This arm guides the bottom of a rover's front wheel carrier. The datum is the centre of its outer ball.

The ball sits in a bought spherical bearing with a stainless steel ring 8 mm across and 4 mm wide. It is clamped under the wheel carrier, which lies above it. The inner hinge is 43 mm inboard and 12 mm higher: a 4 mm shoulder screw running fore and aft, through frame ears 30 mm apart. From rest the arm swings 7° up and 21° down. The bearing tilts little more than 20° either way. A drive shaft runs parallel to the arm, 16.5 mm above the line from ball to hinge.

A wedged wheel pushes the ball fore or aft with 40 N, and a stalled steering servo loads the arm lengthwise with about 60 N. It works close to the ground in wet grit. Ten a year.

Fore-and-aft push is best met by a wide hinge, so the arm spreads from a 12.4 mm eye to 29.5 mm between the ears, with 0.5 mm of end play. A window leaves two legs about 6 mm wide and 6 mm deep. The 40 N push on a 44.6 mm arm becomes roughly 70 N of pull and thrust in legs 25 mm apart, only about 2 N/mm² before their own bending. Sintered PA12 is enough.

The travel is uneven, so the arm is kinked by 23° at the eye. That makes the eye level at half travel, and the ball tilts about 14° each way.

The seat for the bearing ring is bored after printing and opens upward, toward the wheel carrier. A 0.8 mm shoulder stops the ring, and retaining compound holds it. Nylon doesn't set the compound off and stainless steel hardly does, so the ring is wiped with activator first. The hinge is drilled to 4.1 mm through an 8 mm boss.

CAD program (CadQuery, mm):

```python
"""Lower wishbone. The origin is the ball's centre, y points outboard and z up.

It is drawn with its eye level, as at half travel: the hinge lies 41.1 inboard and 17.4 up.
At rest the arm is turned 7.4 degrees about x, which brings the hinge to 43 inboard and 12 up.
Values for "upper" belong to a second arm above the drive shaft, and don't shape this one.
"""

import math
import cadquery as cq

SEAT_PLAY = 0.04  # seats are machined with room for retaining compound
BORE_LEAD = 0.3
EYE_W = 4
FRONT_RISE = 12
HINGE_Y = 27
KINGPIN_Y = 70
HINGES = {"lower": (-1, 40, 30), "upper": (1, 25, 15.5)}  # below or above the drive shaft, its shoulder screw's length, the gap between its ears
HINGE_HOLE = 4.1
HINGE_BOSS = 8
HINGE_PLAY = 0.5
WISHBONE_KINK = 23
WISHBONE_WINDOWS = {"lower": ((-2.5, -13), (2.5, -13), (8, -33), (-8, -33)), "upper": ((-4.1, -8), (4.1, -8), (4.1, -23), (-4.1, -23))}  # the shock stands in the upper one
ARM_RING_D = 8
ARM_EYE_D, ARM_SHOULDER, ARM_SHOULDER_D = 12.4, 0.8, 7  # the eye is bored from above, down to a shoulder for its bearing's ring


def polar(radius, degrees, centre=(0, 0)):
    return centre[0] + radius * math.cos(math.radians(degrees)), centre[1] + radius * math.sin(math.radians(degrees))


WISHBONE_L = math.hypot(KINGPIN_Y - HINGE_Y, FRONT_RISE)
WISHBONE_HINGE = polar(WISHBONE_L, 180 - WISHBONE_KINK)  # y and z from its eye
ARM_FACE = EYE_W / 2 + BORE_LEAD

level = "lower"

(_, _, gap), (y, z), r = HINGES[level], WISHBONE_HINGE, ARM_EYE_D / 2
half, low, high = (gap - HINGE_PLAY) / 2, -(EYE_W / 2 + ARM_SHOULDER), ARM_FACE
edge = [(r, 0), (half, y + HINGE_BOSS / 2), (half, y)]
side = [(r + 1, low), (r + 1, high), (-r, high), (y, z + HINGE_BOSS / 2 - 0.5), (y, z - HINGE_BOSS / 2 + 0.5), (-r - 1, low)]

arm = (
    cq.Workplane("XY")
    .polyline(edge + [(-a, b) for a, b in edge[::-1]])
    .close()
    .extrude(WISHBONE_L, both=True)
    .union(cq.Workplane("XY").circle(r).extrude(WISHBONE_L, both=True))
    .intersect(cq.Workplane("YZ").polyline(side).close().extrude(gap, both=True))
)

boss = cq.Workplane("YZ", origin=(0, y, z)).circle(HINGE_BOSS / 2).extrude(half, both=True)
hole = cq.Workplane("YZ", origin=(0, y, z)).circle(HINGE_HOLE / 2).extrude(half, both=True)
window = (
    cq.Workplane("XY")
    .polyline(WISHBONE_WINDOWS[level])
    .close()
    .extrude(WISHBONE_L, both=True)
    .edges("|Z")
    .fillet(1.5)
)
arm = arm.union(boss).cut(hole).cut(window)

# The seat of a spherical bearing, which opens upwards
result = (
    arm.copyWorkplane(cq.Workplane("XY", origin=(0, 0, ARM_FACE)))
    .pushPoints([(0, 0)])
    .cboreHole(ARM_SHOULDER_D, ARM_RING_D + SEAT_PLAY, ARM_FACE + EYE_W / 2)
    .edges(cq.selectors.NearestToPointSelector((0, 0, ARM_FACE)))
    .chamfer(BORE_LEAD)
)
```
